- The larger gear of the fast stage in a rail car's gearbox.
- Mates with a right-hand helical pinion: 23 teeth, module 4, 20° pressure angle, 12° helix, 171.8 mm away. The pinion's teeth run from 22 to 73 mm, measured from the case joint.
- Required reduction: 2.65.
- Shaft: 70.09 mm seat with a 20 mm wide key that stands 4.5 proud. A shaft shoulder is at 25; a bearing's inner ring begins at 85 and needs a stop.
- Torque on this gear: 970 N m rated, 2,410 peak, both ways.
- Oil-jet lubrication; 12 a year.

The ratio and centre distance give 61 teeth, left-hand, 249.5 mm on the pitch circle. The teeth run from 25 to 70, so the pinion overhangs them by 3 at each end and small errors in axial setting cost no contact. At peak the teeth carry 2,410 / 0.1247 = 19.3 kN, or 19,300 / (45 x 4) = 107 MPa before the tooth's form factor. That calls for 42CrMo4, hobbed and then induction-hardened.

A hub of 88 runs on to 85 and stops the bearing, so no loose spacer is needed. The 70 bore is ground for 0.09 of interference. Under the toothed rim that presses at about 120 MPa and holds roughly 4.5 kN m by friction, nearly twice the peak. The key is a second hold. Its broached way runs the full length, 39.9 from the centre, which clears the key's top by 0.4.

CAD program (FreeCAD, mm):

```python
"""Lay wheel."""

import FreeCAD as App
import Part
from FreeCAD import Vector
from math import acos, atan, cos, degrees, pi, radians, sin, tan

FAST = (4, 23, 61)
HELIX = 12
BACKLASH = 0.25
FAST_WHEEL = (25, 70)
LAY_BORE = 70
BEARING_Z = 85


def polar(r, angle):
    return Vector(r * cos(radians(angle)), r * sin(radians(angle)), 0)


def pitch_radius(module, teeth):
    return module * teeth / 2 / cos(radians(HELIX))


def helical_teeth(module, teeth, faces, hand):
    """A solid helical gear between two heights; at the lower one a tooth gap lies on +x."""
    r, slant = pitch_radius(module, teeth), atan(tan(radians(20)) / cos(radians(HELIX)))
    base, tip, root = r * cos(slant), r + module, r - 1.25 * module
    involute = lambda radius: tan(acos(base / radius)) - acos(base / radius)
    half = lambda radius: degrees(pi / 2 / teeth - BACKLASH / 2 / r + involute(r) - involute(radius))
    radii = [root + (tip - root) * (k / 6) ** 1.5 for k in range(7)]
    edges = []
    for k in range(teeth):
        middle = 360 * (k + 0.5) / teeth
        rising, falling = Part.BSplineCurve(), Part.BSplineCurve()
        rising.interpolate([polar(q, middle - half(q)) for q in radii])
        falling.interpolate([polar(q, middle + half(q)) for q in reversed(radii)])
        edges += [rising.toShape(),
                  Part.Arc(polar(tip, middle - half(tip)), polar(tip, middle), polar(tip, middle + half(tip))).toShape(),
                  falling.toShape(),
                  Part.makeLine(polar(root, middle + half(root)), polar(root, middle + 360 / teeth - half(root)))]
    width = faces[1] - faces[0]
    spine = Part.Wire(Part.makeLine(Vector(0, 0, 0), Vector(0, 0, width)))
    helix = Part.Wire(Part.makeHelix(360 / twist(r, width) * width, width, 1, 0, hand < 0).Edges)
    sweep = Part.BRepOffsetAPI.MakePipeShell(spine)
    sweep.setAuxiliarySpine(helix, False, 0)
    sweep.add(Part.Wire(edges))
    sweep.build()
    sweep.makeSolid()
    return sweep.shape().translated(Vector(0, 0, faces[0]))


def twist(r, width):
    return degrees(width * tan(radians(HELIX)) / r)


LAY_KEY = (50, 20, 12, 55)
LAY_HUB_R, LAY_KEYWAY = 44, LAY_BORE / 2 + 4.9

wheel = helical_teeth(FAST[0], FAST[2], FAST_WHEEL, -1)
hub_height = BEARING_Z - FAST_WHEEL[1] + 10
wheel = wheel.fuse(Part.makeCylinder(LAY_HUB_R, hub_height, Vector(0, 0, BEARING_Z - hub_height)))

length = BEARING_Z - FAST_WHEEL[0]
wheel = wheel.cut(Part.makeCylinder(LAY_BORE / 2, length, Vector(0, 0, FAST_WHEEL[0])))
wheel = wheel.cut(Part.makeBox(LAY_KEYWAY, LAY_KEY[1], length, Vector(0, -LAY_KEY[1] / 2, FAST_WHEEL[0])))

result = wheel
Part.show(result)
```
